Four of these carry the drive on the front of a switch housing, which makes 6,000 a year.

Each stands on a steel plate 3.42 mm thick, with a 9 mm hole, that lies on the housing. Behind the hole is a brass M8 insert with 19 mm of thread. The drive's rear plate must sit 30 mm in front of the first plate, since a shaft coupling 26 mm long turns between them. That rear plate also has 9 mm holes, and the drive is bolted on from the front with M8 bolts. Three of them reach 11 mm into the part, the fourth 13 mm.

The drive comes off for service while these parts stay in place. At worst, 250 N on the 400 mm hand lever puts about 600 N sideways on one of them, at its front end. Indoor air, −25 to 40 °C.

It is a spacer with a thread at each end, so I turn it from hexagon bar, 22.2 mm across flats. Free-cutting steel suits the quantity, and blackening is enough indoors.

The M8 tail is 15 mm long. After the plate, 11.6 mm of it is in the brass insert. The 2.5 mm relief under the shoulder stays within the plate's thickness, so the shoulder seats flat.

The first 7 mm of the body stay hexagonal, for a spanner and as a broad foot. The sideways load tries to tip the stud over the foot's 11 mm radius: 600 x 30 / 11 = 1.6 kN of clamping holds it down. That is 58 N/mm² in the 6 mm neck, which the steel carries easily.

The other 23 mm are turned to 16 mm, leaving 4 mm of steel round the front thread. The thread is 15 mm deep, so the longest bolt does not bottom.

CAD program (CadQuery, mm):

```python
"""Mount stud."""

import math

import cadquery as cq

PITCH = 1.25
TAPPED = (15, 20)  # depth of thread and of drill
STUD_L = 30
STUD_AF = 22.225
RELIEF = (6, 2.5)

TAIL_L = 15
length = TAIL_L + STUD_L

# Corners (radius, z) of a turned piece; ends and shoulders are chamfered, flanks of grooves are not.
contour = [
    (0, 0),
    (8 / 2 - 0.9, 0),
    (8 / 2, 0.9),
    (8 / 2, TAIL_L - RELIEF[1]),
    (RELIEF[0] / 2, TAIL_L - RELIEF[1]),
    (RELIEF[0] / 2, TAIL_L),
    (26 / 2, TAIL_L),
    (26 / 2, TAIL_L + 7 - 2),
    (26 / 2 - 2, TAIL_L + 7),
    (16 / 2, TAIL_L + 7),
    (16 / 2, length - 0.5),
    (16 / 2 - 0.5, length),
    (0, length),
]

thread = 8
across_flats = STUD_AF
tap_drill = round(thread - PITCH + 0.01, 1)

turned = cq.Workplane("XZ").polyline(contour).close().revolve(360, (0, 0), (0, 1))
hexagon = cq.Workplane("XY").polygon(6, across_flats / math.cos(math.pi / 6)).extrude(length)

# A hole along the axis, into the end that lies at z = length
drilled = (
    cq.Workplane("XZ", origin=(0, 0, length))
    .polyline([
        (0, 0),
        (tap_drill / 2, 0),
        (tap_drill / 2, -TAPPED[1]),
        (0, -TAPPED[1] - 0.3 * tap_drill),
    ])
    .close()
    .revolve(360, (0, 0), (0, 1))
)

result = (
    turned.intersect(hexagon)
    .cut(drilled)
    .faces(">Z")
    .workplane(origin=(0, 0, length))
    .hole(thread, TAPPED[0])
)
```
